An aluminium equipment box sits across two bars on a small boat and must be held down at its four corners. Four pieces are needed a year.

- The box's side walls are upright, 1.5 mm 5052 sheet and 100 high. The box must stay watertight, so the walls may not be drilled.
- Beside each corner runs a bar 20 wide, with an M5 thread 13 out from the wall. A 6 mm pad on the bar carries the box's floor and reaches out under this piece.
- The screw is tightened from above, on a washer 10 across.
- A raised strip begins 44 out from the wall.
- People sometimes lift the whole 15 kg boat by the box, which puts no more than 40 N on a corner. They also lift it by one hull, and the bar then bends with up to 20 N m beside this piece.

With no holes allowed in the wall, the foot is welded on, so it is made of the same 5052-H32. It is a small angle, cut by laser from 2 mm sheet and bent once on a 2 mm inside radius.

The upright leg is 28 high, which gives the weld length on the thin wall. The flat leg reaches out 21 and lies level with the box's floor, so both rest on the same pad. Its 5.5 hole sits 13 from the wall, which leaves room for the washer beside the bend. A width of 16 keeps it within the bar.

Lifting by the box bends the flat leg: 40 N × 12 mm on 16 × 2²/6 = 10.7 mm³ is 45 MPa. That is low enough even where welding has softened the metal. When one hull is lifted, the bending bar pries harder at the foot, which may then bend a little; that case is to be tested.

The part in build123d (millimetres):

```python
"""Box foot."""

from build123d import *

CLEAR = {2.5: 2.9, 3: 3.4, 4: 4.5, 5: 5.5, 6: 6.6}  # clearance holes
BEND_R = 2
FOOT_T, FOOT_W, FOOT_L, FOOT_H, FOOT_HOLE = 2, 16, 21, 28, 13

with BuildPart() as foot:
    with BuildSketch(Plane.XZ) as angle:
        Polygon((0, 0), (FOOT_L, 0), (FOOT_L, FOOT_T), (FOOT_T, FOOT_T), (FOOT_T, FOOT_H), (0, FOOT_H), align=None)
        outside, inside = angle.vertices().sort_by_distance((0, 0))[:2]
        fillet(outside, BEND_R + FOOT_T)
        fillet(angle.vertices().sort_by_distance(inside)[0], BEND_R)
    extrude(amount=FOOT_W / 2, both=True)
    with Locations((FOOT_HOLE, 0)):
        Hole(CLEAR[5] / 2)

result = foot.part
```
